Where the frame's face is flush with the door's, a surface bolt has no floor or head to enter. Design the catch that is screwed to the frame's face instead. Datum: the frame's face, at the edge of your part nearest the door; Z is away from the frame.

The bolt's flat bar arrives parallel to the frame, its middle at Z 11.5. It is 19.05 mm wide and 6.35 mm thick in Z, its long edges rounded to 1.5 mm, and runs on past the datum edge above the frame. Allow 3 mm of error sideways each way and about 1 mm in Z. A push on the door loads your part with 2,224 N in Z, away from or towards the frame. Fix it with two No. 10 flat-head screws (82°, head 9.78 mm), flush, so that the bar passes over them. Keep it under 60 mm wide and 25 mm high. Indoors, bright brass, also for fire doors; 30,000 a year.

An L from 3.04 mm S355MC forming strip does it: a foot on the frame and an upright leg with a slot. It is blanked, bent to an inside radius of 2.5 mm, and brass-plated.

The 27 x 8.3 mm slot is centred at Z 11.5, for 4.0 mm of error sideways and 1.0 mm in Z. It starts 1.8 mm above the bend, so it is pierced after bending, as are the holes. The leg is 21 mm high, which leaves 5.3 mm over the slot.

The part is 50.8 mm wide, with an 18.5 mm foot. Its screws are 32 mm apart and 10 mm from the heel, close to the load. Pulled away, the foot bends at the screw line: 2,224 x 8.5 / 51.8 mm³ = 365 MPa at the countersinks, just over the yield of 355. The bridge over the slot sees about 340 MPa if the bar bears at both edges of its flat, and about 520, past yield, if in the middle. Both need a load test.

CAD program (OpenSCAD, mm):

```openscad
// Angle strike. Origin: the middle of the heel.

$fn = 96;

SINK_ANGLE = 82;  // both seats take No. 10 flat-head screws, ASME B18.6: shank 4.83, head 9.78 across
CORNER_R = 0.8;
BAR_T = 6.35;
BASE_T = 6.35;
SADDLE_ROOM = 2;
BAR_Z = BASE_T + SADDLE_ROOM;
BAR_MIDDLE_Z = BAR_Z + BAR_T / 2;
STRIKE_T = 3.04;
STRIKE_HOLE_D = 6.4;
STRIKE_SINK_D = 10;
SLOT_L = 27;
SLOT_W = 8.3;
ANGLE_L = 50.8;
ANGLE_FOOT = 18.5;
ANGLE_H = 21;
ANGLE_BEND_R = 2.5;
ANGLE_HOLE_PITCH = 32;
ANGLE_HOLE_Y = 10;
ANGLE_SLOT_Z = BAR_MIDDLE_Z;  // centred on the bar when door and frame are flush

heel_r = ANGLE_BEND_R + STRIKE_T;
hole_points = [[-ANGLE_HOLE_PITCH / 2, 0], [ANGLE_HOLE_PITCH / 2, 0]];
eps = 0.01;

// quarter arc about the centre of the bend
function bend_arc(r, from, to) = [
    for (i = [0 : $fn / 4])
        let (a = from + (to - from) * i / ($fn / 4))
        [-heel_r + r * cos(a), heel_r + r * sin(a)]
];

module angle_profile() {
    polygon(concat(
        [[-ANGLE_FOOT, 0]],
        bend_arc(heel_r, 270, 360),
        [[0, ANGLE_H], [-STRIKE_T, ANGLE_H]],
        bend_arc(ANGLE_BEND_R, 360, 270),
        [[-ANGLE_FOOT, STRIKE_T]]
    ));
}

// what a rounded corner leaves over, with the arc's centre at the origin
module corner_waste() {
    linear_extrude(STRIKE_T + 2 * eps)
        difference() {
            square(CORNER_R + eps);
            circle(CORNER_R);
        }
}

module slot() {
    linear_extrude(STRIKE_T + 2 * eps)
        offset(r = CORNER_R)
            square([SLOT_L - 2 * CORNER_R, SLOT_W - 2 * CORNER_R], center = true);
}

// the screw heads also need room where they run into the bend
module screw_seat() {
    sink_depth = (STRIKE_SINK_D - STRIKE_HOLE_D) / 2 / tan(SINK_ANGLE / 2);
    rotate_extrude()
        polygon([
            [0, -STRIKE_T - eps],
            [STRIKE_HOLE_D / 2, -STRIKE_T - eps],
            [STRIKE_HOLE_D / 2, -sink_depth],
            [STRIKE_SINK_D / 2, 0],
            [STRIKE_SINK_D / 2, ANGLE_BEND_R],
            [0, ANGLE_BEND_R]
        ]);
}

module strike() {
    difference() {
        rotate([90, 0, 90])
            linear_extrude(ANGLE_L, center = true)
                angle_profile();

        for (side = [0, 1])
            mirror([side, 0, 0]) {
                // foot corners
                translate([ANGLE_L / 2 - CORNER_R, -ANGLE_FOOT + CORNER_R, -eps])
                    mirror([0, 1, 0])
                        corner_waste();
                // top corners
                translate([ANGLE_L / 2 - CORNER_R, eps, ANGLE_H - CORNER_R])
                    rotate([90, 0, 0])
                        corner_waste();
            }

        translate([0, eps, ANGLE_SLOT_Z])
            rotate([90, 0, 0])
                slot();

        translate([0, -ANGLE_HOLE_Y, STRIKE_T])
            for (p = hole_points)
                translate(p)
                    screw_seat();
    }
}

strike();
```
